The brush roller of a robot vacuum has to come out every week so that hair can be cut off it. A guard under it keeps it in place and must come off without a tool.

Datum: floor level under the roller unit, x along the roller, y to the rear, z up, in mm.
- Roller: radius 20.3, axis at y = 0, z = 20.3, from x = −73.8 to 65.5. The last 1.5 at each end is a flange only 27 across. It weighs under 1 N and must reach the floor.
- Housing rim: z = 15, x −85 to 70, y ±24. On both long sides, at x = −62 and 34, lugs 7.2 wide stand out to y = ±25.7, with upper faces at z = 17.
- The roller's loose bush, 9 across, spans x −80.1 to −74.1 and needs holding up from below, within a 9.3 wide slot.
- A gear boss 24.4 across surrounds the axis from x = 66 to 70.
- At the lugs there is room from y = −30.5 to 28.5.
- Yearly need: 100,000.

Weekly removal without a tool points to snap latches moulded in one with the guard, so I use ABS. The body is a shallow frame with 1.6 mm walls, 4.5 mm clear of the floor. Its opening of 138 × 34 mm stays about 1.8 mm from the roller's sides and covers the last half millimetre at each end, 0.7 mm below the flanges.

Four loop latches catch over the lugs. Each has two legs 2.2 mm wide, 1.5 mm thick at the rear and 1 mm at the front. To pass a lug, a rear leg bends about 0.6 mm over 8.9 mm, a strain of 1.5 × 1.5 × 0.6/8.9² = 1.7%, which suits repeated use. The rear pair hooks on first. The front pair has tabs to pinch, reaching y = −29.3. Each tab hangs from its latch's bar, so pinching its foot inward tips the bar out past the lug and bends the legs most at their top. Legs and a catch like the rear ones would reach 3 × 1.5 × 0.6/8.9² = 3.4%, too much for ABS every week. So the front legs are 1 mm thick and their bars catch by 0.4 mm, which gives 3 × 1 × 0.4/8.9² = 1.5%, or about 1.7% because the legs taper to 0.8 mm at the top. The legs are thinned on their inner side only, and between them the bar keeps a thicker nose: the lead-in of a 1 mm bar would stop 0.1 mm short of the lug's edge. The inner foot of all eight legs has a radius of 0.4 mm, since they could crack at a sharp corner there.

A saddle 2 mm thick, bored to 9.1 mm, holds the bush up. At the other end the wall is cut to 24.7 mm around the gear boss.

CAD program (build123d, mm):

```python
"""Roller guard."""

from functools import cache
from math import radians, tan
from build123d import *

DRAFT = 1
DEEP_DRAFT = 0.6
LATCH_W, LATCH_LEG, LATCH_T, LATCH_BAR = 12.4, 2.2, 1.5, 2.6  # loop latches
PINCHED_T, LATCH_FOOT_R = 1, 0.4  # thickness of the front latches' legs, which bend most when pinched; radius at the inner foot of every leg
SIDES = (1, -1)  # signs of the two sides; for the latches, rear then front
BUSH_D, BUSH_L = 9, 6
ROLLER_Z = 20.3
ROLLER_X0 = -73.8
ROLLER_X1 = 65.5
TUNNEL_X0 = -85
TUNNEL_X1 = 70
TUNNEL_Y = 24
TUNNEL_RIM = 15
ROLLER_BEARING = (12, 21, 5)
GUARD_Z, GUARD_LEAN, GUARD_LATCH_X, GUARD_LATCH_Z, GUARD_LUG_H = 4.5, 3, (-62, 34), 8.1, 2


def rect(x0, x1, y0, y1, r=0):
    with BuildSketch() as sketch:
        with Locations(((x0 + x1) / 2, (y0 + y1) / 2)):
            if r:
                RectangleRounded(abs(x1 - x0), abs(y1 - y0), r)
            else:
                Rectangle(abs(x1 - x0), abs(y1 - y0))
    return sketch.sketch


def centred(x, y, w, h, r=0):
    return rect(x - w / 2, x + w / 2, y - h / 2, y + h / 2, r)


def discs(d, *points):
    with BuildSketch() as sketch:
        with Locations(*(points or [(0, 0)])):
            Circle(d / 2)
    return sketch.sketch


def outline(points, r=0):
    """A polygon, rounded by one radius or by one for each corner."""
    with BuildSketch() as sketch:
        Polygon(*points, align=None)
        for point, radius in zip(points, r if isinstance(r, tuple) else [r] * len(points)):
            if radius:
                fillet(sketch.vertices().sort_by_distance((*point, 0))[0], radius)
    return sketch.sketch


def slope(length, draft=DRAFT):
    return length * tan(radians(draft))


def prism(sketches, start, end, draft=DRAFT, along="z"):
    """Solids from start to end, which narrow toward the end by the draft."""
    plane, way = {"z": (Plane.XY, 1), "y": (Plane.XZ, -1), "x": (Plane.YZ, 1)}[along]
    solids = []
    for face in [f for sketch in (sketches if isinstance(sketches, list) else [sketches]) for f in sketch.faces()]:
        solid = Solid.extrude(face, (0, 0, way * (end - start)))
        if draft:
            sides = [f for f in solid.faces() if abs(f.normal_at().Z) < 0.5]
            solid = solid.draft(sides, Plane((0, 0, 0), z_dir=(0, 0, way * (end - start))), draft)
        solids.append(solid.moved(plane.offset(way * start).location))
    return solids


def pad(*sizes, **words):
    add(prism(*sizes, **words))


def pocket(*sizes, **words):
    add(prism(*sizes, **words), mode=Mode.SUBTRACT)


def cut(solids):
    add(solids, mode=Mode.SUBTRACT)


def bore(d, points, start, end, along="z"):
    return prism(discs(d, *points), start, end, 0, along)


def latch_window(reach, inside):
    return prism(rect(LATCH_LEG - LATCH_W / 2, LATCH_W / 2 - LATCH_LEG, -inside, 7), -2, reach, DEEP_DRAFT)[0]


def loop_latch(reach, leg=LATCH_T):
    """Two legs that bend, and across them a bar with a lead-in, which catches behind a lug. It stands on the origin, with its inner face on y = 0; thinner legs lose their inner side."""
    top, face = reach + LATCH_BAR, LATCH_T - leg
    lean = slope(top, DEEP_DRAFT)
    # The step under the legs only shapes the radius at their inner foot, and is cut off at z = 0
    side = outline([(-1, -1), (LATCH_T, -1), (LATCH_T, 0), (LATCH_T - lean, top), (LATCH_T - lean - 0.5, top), (face + lean, reach + 0.7), (face, -0.01), (-1, -0.01)],
                   (0, 0, 0, 0, 0, 0, LATCH_FOOT_R, 0))
    return (prism(side, -LATCH_W, LATCH_W, 0, "x")[0] & prism(centred(0, 0, LATCH_W, 6), 0, top, DEEP_DRAFT)[0]) - latch_window(reach, 1)


GUARD_LATCHES = [Plane((x, s * (TUNNEL_Y + 1), GUARD_LATCH_Z), x_dir=(s, 0, 0), z_dir=(0, 0, 1)).location for s in SIDES for x in GUARD_LATCH_X]  # the rear two, then the front two
IDLE_BUSH_X = ROLLER_X0 - BUSH_L - 0.3
ROLLER_BOSS = ROLLER_BEARING[1] + 3.4
GUARD_REACH = TUNNEL_RIM + GUARD_LUG_H - GUARD_LATCH_Z


def guard_body(inset=0):
    return prism(rect(TUNNEL_X0 + inset, TUNNEL_X1 - 0.3 - inset, inset - TUNNEL_Y, TUNNEL_Y - inset, 2.5 - inset), TUNNEL_RIM, GUARD_Z + inset, GUARD_LEAN)[0]


@cache
def make_roller_guard():
    rim, inner, outer = TUNNEL_RIM - GUARD_LATCH_Z, LATCH_W / 2 - LATCH_LEG, LATCH_W / 2 + 1.8
    root = outline([(-2, -1.6), (LATCH_T, -1.6), (LATCH_T, 0), (-0.8, 0), (-0.9, rim), (-2, rim)])
    # Nose of the front latches' bars, which catches by 0.4 and leads in past the lug's edge
    top = GUARD_REACH + LATCH_BAR
    nose = outline([(0.3, GUARD_REACH), (1.2, GUARD_REACH), (1.2, top), (0.9, top), (0.3, GUARD_REACH + 0.7)])
    with BuildPart() as part:
        add(guard_body())
        # Four latches. The rear two are hooked on first; the front two let go when their tabs are pinched.
        for latches, leg in ((GUARD_LATCHES[:2], LATCH_T), (GUARD_LATCHES[2:], PINCHED_T)):
            with Locations(*latches):
                add([loop_latch(GUARD_REACH, leg)] + [p for s in SIDES for p in prism(root, s * inner, s * outer, 0, "x")])
        with Locations(*GUARD_LATCHES[2:]):
            add(prism(nose, 0.2 - inner, inner - 0.2, 0, "x"))
            add(prism(rect(-2.9, 2.9, 1, 4.3), GUARD_REACH, GUARD_REACH + 1.8, 0) + prism(rect(-2.9, 2.9, 2.8, 4.3), GUARD_REACH, 0, DEEP_DRAFT))
        cut(guard_body(1.6))
        # A saddle holds up the idle bush, and stands between the ribs of its cradle
        pad(centred(IDLE_BUSH_X + BUSH_L / 2, 0, 2, BUSH_D + 0.4), GUARD_Z + 1, ROLLER_Z - 3, DEEP_DRAFT)
        cut(bore(BUSH_D + 0.1, [(0, ROLLER_Z)], IDLE_BUSH_X, IDLE_BUSH_X + BUSH_L, "x") + bore(ROLLER_BOSS + 0.3, [(0, ROLLER_Z)], TUNNEL_X1, TUNNEL_X1 - 4.3, "x"))
        pocket(rect(ROLLER_X0 + 0.5, ROLLER_X1 - 0.5, -17, 17, 3), GUARD_Z, GUARD_Z + 1.6, 0)
    return part.part


result = make_roller_guard()
```
